- Holds a robot's wheel hub on its axle, under one M12 × 30 screw in the axle's end.
- The hub's end face is flat from 26 to 37 mm diameter. The axle ends 1 mm below that face, so the clamp force must reach the hub alone.
- Screw head: 18 mm across. Clamp force: 15 kN. The side force on the wheel in a turn, at most about 0.25 kN, is small beside it.
- The axle's thread should be engaged over at least 18 mm.
- Wheel bolt heads leave a free circle of 48 mm.
- It sits outside, in mud and rain, and comes off whenever the hub does.
- 80 a year.

A stock washer is too thin for this job. The screw presses near the middle and the hub supports only the rim, so the washer bends like a small bridge. Bending stress falls with the square of thickness: 8 mm sees about a seventh of what 3 mm would.

More thickness would cost thread. At 8 mm the 30 mm screw still enters the axle by 30 − 8 − 1 = 21 mm.

The outside is 36 mm, which lands on the hub's flat face. The bore is 13 mm, so the head bears on about 100 mm², or 150 MPa at 15 kN. C45 steel takes that, and bends only a third as far as aluminium would. I turn it from bar with 0.5 mm chamfers on all four edges and zinc-plate it against the wet.

The model, in CadQuery:

```python
"""Hub washer."""

import cadquery as cq

LEAD_IN = 0.5
HUB_WASHER = (36, 8)

outside, length = HUB_WASHER
bore = 13

washer = (
    cq.Workplane("XY")
    .circle(outside / 2)
    .circle(bore / 2)
    .extrude(length)
    .faces("|Z")
    .edges()
    .chamfer(LEAD_IN)
)

result = washer
```
